- Needed: 200 a year of a wear piece for the heel of a plywood fin under an aircraft's tail.
- Datum: the fin's lower rear corner, which is square and stands 31 mm above the ground.
- The fin is 3 thick. Its lower edge is level and straight for 54 forward of the datum, then curves up.
- When the tail drops, the aircraft tips about its rear feet, on the ground 466 ahead of the datum. The propeller turns 53 behind the datum, with its tips 34.3 above the ground. This part must land first, also when worn.
- It takes the end of a hard landing and then scrapes over grit or paving.
- Outdoors, 0 to 40 °C.

Tipping about the feet, the blades touch when a point at the fin's corner has come down 34.3 x 466/519 = 30.8 mm. The bare corner stands at 31, so it would touch no sooner than the blades. The sole has to make the difference.

It is 3 mm thick and puts the contact at 28. On level ground a new shoe keeps the blades' tips 34.3 - 28 x 519/466 = 3.1 mm clear. Once 30.8 - 28 = 2.8 mm has worn away they touch together with the shoe, and no plywood shows yet to warn of it. So the shoe must be changed when half its sole, 1.5 mm, is gone; the tips then still clear the ground by 1.4 mm.

PA12 slides well and is tough. The shoe is printed on its side, so that scraping runs along the layers and doesn't peel them. A 3.2 slot takes the fin between two cheeks of 1.5 that rise 8 up its sides and give the glue its area. A 2 mm wall closes the rear end and covers the plywood's corner. The front slopes up, so that it rides over stones. At 45 mm overall it stays on the straight part of the edge.

The part in CadQuery (millimetres):

```python
"""Fin shoe. The tail skid, on the fin's heel

x runs forward, y to the left and z up from the ground; the datum, the fin's lower rear corner, is at x = -706, z = 31, with the fin's middle at y = 0.
"""

import cadquery as cq

PLY = 3
FIN_X = (-706, -470)
FIN_Z = 31
SHOE_L = 44
SHOE_T = 3

x0, x1, z = FIN_X[0], FIN_X[0] + SHOE_L, FIN_Z - SHOE_T

profile = (
    cq.Sketch()
    .polygon([
        (x0 - 2, z),
        (x1 - 8, z),
        (x1, FIN_Z + 1),
        (x1 - 6, FIN_Z + 8),
        (x0 - 2, FIN_Z + 8),
        (x0 - 2, z),
    ])
    .vertices()
    .fillet(1.5)
)

slot = (
    cq.Workplane("XY", origin=(x0, 0, FIN_Z))
    .box(SHOE_L + 1, PLY + 0.2, 10, centered=(False, True, False))
)

shoe = (
    cq.Workplane("XZ")
    .placeSketch(profile)
    .extrude(PLY / 2 + 1.6, both=True)
    .cut(slot)
)

result = shoe
```
